- Holds the hinged cover of an overhead switch shut until a thumb pushes it aside; closing the cover must re-latch it without a hand.
- A padlock through this part, above the cover, must keep the cover shut.
- Datum: pivot axis, x toward the thumb's push, z toward the cover.
- Pivot: 8 mm shoulder, with 3.3 mm of length free for this part.
- Cover: 1.5 mm sheet, outer face at z 38. Its slot is 8 mm wide and runs from x 8 to 39.
- The end wall's lip, just under the cover, ends at x 8.5 and serves as the rest stop.
- An extension spring, 13 N as fitted, pulls toward +x along z -14. Its body lies between x -3.8 and 31.8; the far end is anchored.
- Load: the cover weighs about 2.8 kg and may hang downward, half on its hinges: 2.8 x 9.81 / 2 = 14 N. Beside this part a sprung pawl pushes the closed cover outward with 13 x 14 / 32 = 5.7 N more, so 20 N in all.
- Indoor and dry. 1,500 a year.

A cover load of 20 N asks little of the metal, so this is a flat piece of 3 mm S235, laser-cut, tumbled and zinc-plated. It has no bends: every job lies in one plane.

The nose reaches 5 mm over the slot's edge and stands 1.3 mm above the cover at rest, with its underside at z 39.3. It needs that height because it swings in on an arc, and passes the slot's edge with 0.65 mm to spare. Bending can leave the cover 0.3 mm higher, which still leaves 0.35 mm. A nose only 0.8 mm above the cover would pass the edge with 0.15 mm, and might stop against a high cover and not latch. The stem's back edge is at x 8.5 and rests on the wall's lip. That leaves 0.5 mm to the slot's edge.

Above the nose the edge slopes at about 30 degrees from upright. Its top starts 4 mm inside the slot, so a closing cover finds the slope and pushes the catch aside.

The spring hooks into a 3 mm hole in the tail, 14 mm below the pivot. A thumb 50 mm above the pivot then needs 13 x 14 / 50 = 3.6 N to start it with no load on the nose. A hanging cover bears on the nose at the slot's edge, 8 mm beside the pivot and 39 mm above it. With a friction of 0.2 that adds 20 x (8 + 0.2 x 39) / 50 = 6.3 N, so 10 N in all, still light for a thumb. The stem is 19.5 mm wide where it passes the cover, which leaves 11 mm of slot to swing into. The pivot hole is 8.3 mm. An 8 mm hole stands above the cover for a padlock. Its shackle lies across the 8 mm wide slot, so the cover can't come off even with the catch pushed aside.

The model, in CadQuery:

```python
"""Catch, drawn flat about its pivot: y here is the brief's z. DEPTH, LIP_GAP, CATCH_PIVOT and CATCH_ANCHOR are measured in the box."""

import cadquery as cq

STRIP = 3
PLAY = 0.3
DEPTH = 190
LIP_GAP = (-9.5, 82)  # the gap in the end wall's lip, from the middle of the box
CATCH_PIVOT = (-18, 152)
CATCH_ANCHOR = (18, 138)
CATCH_TAIL = -4
SHOULDER = 8
SPRING_EYE = 5
PADLOCK = 8

# The nose stands 1.3 over the cover, to clear the slot's edge on its arc
back, nose, tail = LIP_GAP[0] - CATCH_PIVOT[0], DEPTH + 1.3 - CATCH_PIVOT[1], CATCH_ANCHOR[1] - CATCH_PIVOT[1]
eye = CATCH_TAIL - SPRING_EYE
catch = (
    cq.Workplane("XY")
    .polyline([(eye - SPRING_EYE, tail - 5), (CATCH_TAIL, tail - 5), (CATCH_TAIL, -9), (5, -9), (28, 18), (28, 48), (17, 58), (12, 58),
               (3, nose + 3), (3, nose), (back, nose), (back, 22), (-9, 4), (eye - SPRING_EYE, -9)])
    .close()
    .extrude(STRIP)
    .edges("|Z")
    .fillet(0.8)
    .faces(">Z")
    .workplane(origin=(0, 0, 0))
    .pushPoints([(0, 0)])
    .hole(SHOULDER + PLAY)
    .pushPoints([(16, 46)])
    .hole(PADLOCK)
    .pushPoints([(eye, tail)])
    .hole(3)
)

result = catch
```
